Lower half of the watertight pod in a pool robot. Datum: centre of its underside, z up.
- Lid: sealing face at z = 68.2; O-ring 118 × 3 mm; ten 3.5 × 16 mm thread-forming screws through a 3 mm flange, at radius 68.5 and 16, 45, 90, 135, 164, 196, 225, 270, 315 and 344 degrees.
- Tray well round it: radius 61, up to z = 39.7. The well's floor lies 0.3 mm under the pod and is open within radius 55; all that stands out below must stay inside that.
- Filter ring to hold down: top at z = 50.2, outer radius 63.5.
- Inside: battery 74 × 69 × 19 mm, centred on the floor; two weights with 9.2 mm holes at x = ±45; plates over them at z = 24.6, screwed (3.5 mm) at the same points.
- Through the floor: M8 socket (0, 43.5), M12 button (0, -45.5), M4 probes (±18, -43.5) on 4 × 1.5 mm O-rings.
- Socket's plug: needs a 13 mm bore, 4 mm deep, and a 2.9 mm screw at (21, 43.5) for its 2 mm strap.
- 1.5 m of chlorinated water. 50,000 a year.

A cup with many bosses on both faces, in these numbers, is an injection moulding. ABS shrinks little and evenly, which keeps the sealing face flat. The tool parts outside the O-ring's groove, so no flash crosses the seal.

Walls and floor are 3.6 mm. At 1.5 m the floor, taken as a freely held disc, sees 1.24 × 0.015 × 55.7² / 3.6² = 4.5 MPa. The groove is 2.35 mm deep and squeezes the 3 mm cord by a fifth.

The ten screw bosses hang outside the wall, so no lid screw enters the dry space. Their webs end 0.2 mm above the filter ring and keep it down.

Inside, two posts locate the weights and take the plates' screws, and low ribs hold the battery's ends. Underneath, a 4 mm collar surrounds the socket for its plug, with a spigot beside it for the strap. Each probe hole has a 1.25 mm deep seat, which squeezes its 1.5 mm ring by a sixth.

The part in FreeCAD (millimetres):

```python
"""Pod housing. Its underside is drawn at z = 20.8, so every height here is 20.8 more than in the brief."""

import FreeCAD as App
import Part
from FreeCAD import Vector
from math import cos, radians, sin, tan

DRAFT = 1.0
SHELL = 3.5
PLAY = 0.3
SMALL, LARGE = 2.9, 3.5  # thread-forming screws
PILOT = {SMALL: 2.3, LARGE: 2.8}
BOSS = {SMALL: 6.6, LARGE: 8.0}
FLANGE_D, SPIGOT_D, RUBBER_SQUEEZE = 9, 5.8, 0.17  # a flanged screw that holds rubber bottoms on a spigot
FLOOR_Z = 17
STRAP_T = 2
STRAP_SPIGOT = round(STRAP_T * (1 - RUBBER_SQUEEZE), 2)
FILTER_TOP = 68
FILTER_RING_TOP = FILTER_TOP + 3
POD_R, POD_Z, POD_WALL, SEAL_Z, FLANGE_R = 60.5, FLOOR_Z + SHELL + PLAY, 3.6, 89, 64
POD_FLOOR = POD_Z + POD_WALL
POD_RING, RING_SEAT = (118, 3), (3.8, 2.35)
EAR_R = 68.5
EAR_ANGLES = (16, 45, 90, 135, 164, 196, 225, 270, 315, 344)
LID_SCREWS = [(EAR_R * cos(radians(a)), EAR_R * sin(radians(a))) for a in EAR_ANGLES]
PACK = (74, 69, 19)
PAD_SQUEEZED = 2
TRIM_Z = POD_FLOOR + PACK[2] + PAD_SQUEEZED
TRIM_SCREWS = [(way * 45, 0) for way in (1, -1)]
BUTTON_AT, JACK_AT, TETHER_AT, PROBES = (0, -45.5), (0, 43.5), (21, 43.5), [(way * 18, -43.5) for way in (1, -1)]
PORT_D, PORT_Z, PROBE_D, PROBE_RING, PROBE_SEAT = 13, POD_Z - 4, 4, 1.5, 1.25


def cone(d0, z0, d1, z1, x=0, y=0):
    """A round feature, d0 across at z0 and d1 at z1."""
    return Part.makeCone(d0 / 2, d1 / 2, abs(z1 - z0), Vector(x, y, z0), Vector(0, 0, 1 if z1 > z0 else -1))


def boss(d, root, tip, x=0, y=0):
    """A drafted boss or core pin, d across at its tip."""
    return cone(d + 2 * abs(tip - root) * tan(radians(DRAFT)), root, d, tip, x, y)


def pilot(size, mouth, floor, x=0, y=0):
    """The cored hole of a thread-forming screw, with its lead-in. It is true at half its depth, and its floor is wider than the screw's core."""
    way, d, taper = 1 if floor > mouth else -1, PILOT[size], abs(floor - mouth) * tan(radians(0.5))
    return cone(d + taper, mouth, d - taper, floor, x, y).fuse(cone(size + 0.2, mouth, d - 0.1, mouth + way * 0.8, x, y))


def pad(x0, x1, y0, y1, root, tip):
    """A drafted rib, block or pocket, true at its root."""
    lean = abs(tip - root) * tan(radians(DRAFT))
    low, high = (0, lean) if tip > root else (lean, 0)
    # a wedge tapers along y, so it is drawn lying down and then stood up
    wedge = Part.makeWedge(x0 + low, min(root, tip), -y1 + low, -y1 + high, x0 + high,
                           x1 - low, max(root, tip), -y0 - low, -y0 - high, x1 - high)
    return wedge.rotated(Vector(0, 0, 0), Vector(1, 0, 0), 90)


def turned(shape, angle):
    """A copy of a shape, turned about the pod's axis."""
    return shape.rotated(Vector(0, 0, 0), Vector(0, 0, 1), angle)


BOTH_ENDS = (0, 180)


def make_pod_housing():
    inner, ring_r, (groove, depth) = POD_R - POD_WALL, sum(POD_RING) / 2, RING_SEAT
    points = [(0, POD_Z), (POD_R - 1.2, POD_Z), (POD_R, SEAL_Z - 5), (FLANGE_R - 0.1, SEAL_Z - 5), (FLANGE_R, SEAL_Z), (ring_r + groove / 2 + 0.1, SEAL_Z), (ring_r + groove / 2, SEAL_Z - depth),
              (ring_r - groove / 2, SEAL_Z - depth), (ring_r - groove / 2 - 0.1, SEAL_Z), (inner, SEAL_Z), (inner - 1.2, POD_FLOOR), (0, POD_FLOOR)]
    section = Part.Face(Part.makePolygon([Vector(x, 0, z) for x, z in points + points[:1]]))
    pod = section.revolve(Vector(0, 0, 0), Vector(0, 0, 1), 360)
    rim = [e for e in pod.Edges if isinstance(e.Curve, Part.Circle) and abs(e.Curve.Center.z - POD_Z) < 1e-4]
    pod = pod.makeFillet(2.5, rim)

    # screw bosses; their webs hold the filter's ring against the suction
    ear = [boss(BOSS[LARGE], SEAL_Z, FILTER_RING_TOP + 1.5, EAR_R),
           pad(POD_R - 1, EAR_R - 2, -1.3, 1.3, SEAL_Z - 3, FILTER_RING_TOP + 0.2),
           pad(FLANGE_R - 1, EAR_R - 2, -2.5, 2.5, SEAL_Z, SEAL_Z - 3.5)]
    pod = pod.multiFuse([turned(s, a) for a in EAR_ANGLES for s in ear]).removeSplitter()
    pod = pod.cut([pilot(LARGE, SEAL_Z, SEAL_Z - 14.3, *at) for at in LID_SCREWS])

    # posts that locate the ballast and take the trim plates' screws, and ribs at the battery's ends
    pod = pod.multiFuse([boss(BOSS[LARGE], POD_FLOOR, TRIM_Z - 0.2, *at) for at in TRIM_SCREWS]).removeSplitter()
    pod = pod.cut([pilot(LARGE, TRIM_Z - 0.2, POD_FLOOR + 1, *at) for at in TRIM_SCREWS])
    ribs = [pad(way * 30 - 1, way * 30 + 1, PACK[1] / 2 + 0.1, PACK[1] / 2 + 5, POD_FLOOR, POD_FLOOR + 13) for way in (1, -1)]
    pod = pod.multiFuse([turned(rib, a) for a in BOTH_ENDS for rib in ribs]).removeSplitter()

    # charging port with its collar, button and water probes
    pod = pod.multiFuse([boss(PORT_D + 4, POD_Z, PORT_Z, *JACK_AT),
                         boss(FLANGE_D - 0.6, POD_Z, PORT_Z, *TETHER_AT),
                         boss(SPIGOT_D, PORT_Z, PORT_Z - STRAP_SPIGOT, *TETHER_AT),
                         boss(BOSS[SMALL], POD_FLOOR, POD_FLOOR + 4, *TETHER_AT)]).removeSplitter()
    pod = pod.cut([boss(PORT_D, PORT_Z, POD_Z, *JACK_AT),
                   boss(8.2, POD_FLOOR, POD_Z, *JACK_AT),
                   boss(12.2, POD_FLOOR, POD_Z, *BUTTON_AT),
                   pilot(SMALL, PORT_Z - STRAP_SPIGOT, PORT_Z + 8.7, *TETHER_AT)])
    pod = pod.cut([f for at in PROBES for f in (boss(PROBE_D + 0.2, POD_FLOOR, POD_Z, *at),
                                                boss(PROBE_D + 2 * PROBE_RING + 0.4, POD_Z, POD_Z + PROBE_SEAT, *at))])
    return pod.removeSplitter()


result = make_pod_housing()
Part.show(result)
```
